A robot's connector box is closed by a flat lid of 420 x 180 mm, and this part keeps splashing water and glass grit out of the joint (IP54). The box's rim is a flat band that reaches 24 mm inward from the same outline, with 4 mm rounded bends at its outer edge; eight M5 screws pass through it 15 mm from the edge, at 0 and ±130 mm along both long sides and in the middle of each short side, and a steel ring of 10 mm diameter and 2 mm height round each screw sets the gap. The lid comes off for service, and 200 are needed a year.

The gap is fixed at 2 mm by the steel rings, so the seal has to be soft enough to close to that height between eight screws without bowing a sheet lid. I use closed-cell foam, 3 mm thick: it is squeezed by a third, and water does not soak through it.

The outline is 414 x 174 mm, 3 mm inside the lid all round, which keeps nearly all of the foam on the flat of the rim. The window is 372 x 132 mm, flush with the rim's inner edge, so the band is 21 mm wide. Each screw has a 10.2 mm hole that drops over its ring. That leaves 6.9 mm of unbroken foam outside the ring and 3.9 mm inside it.

Laser cutting from sheet needs no tool and makes the window and holes in the same pass as the outline.

CAD program (CadQuery, mm):

```python
"""Lid gasket."""

import cadquery as cq

FOAM = 3
SPACER_D = {4: 7, 5: 10, 6: 10}


def grid(us, vs):
    return [(u, v) for u in us for v in vs]


BOX_WIDTH = 420
BOX_HEIGHT = 180
BOX_RETURN = 24

LID_EDGE = 15
LID_SCREWS = [*grid((-130, 0, 130), (LID_EDGE - BOX_HEIGHT / 2, BOX_HEIGHT / 2 - LID_EDGE)), *grid((LID_EDGE - BOX_WIDTH / 2, BOX_WIDTH / 2 - LID_EDGE), (0,))]

window = (
    cq.Workplane("XY")
    .rect(BOX_WIDTH - 2 * BOX_RETURN, BOX_HEIGHT - 2 * BOX_RETURN)
    .extrude(FOAM)
    .edges("|Z")
    .fillet(4)
)

# A spacer lies in the hole of each screw.
spacer_holes = (
    cq.Workplane("XY")
    .pushPoints(LID_SCREWS)
    .circle(SPACER_D[5] / 2 + 0.1)
    .extrude(FOAM)
)

result = (
    cq.Workplane("XY")
    .rect(BOX_WIDTH - 6, BOX_HEIGHT - 6)
    .extrude(FOAM)
    .edges("|Z")
    .fillet(4)
    .cut(spacer_holes)
    .cut(window)
)
```
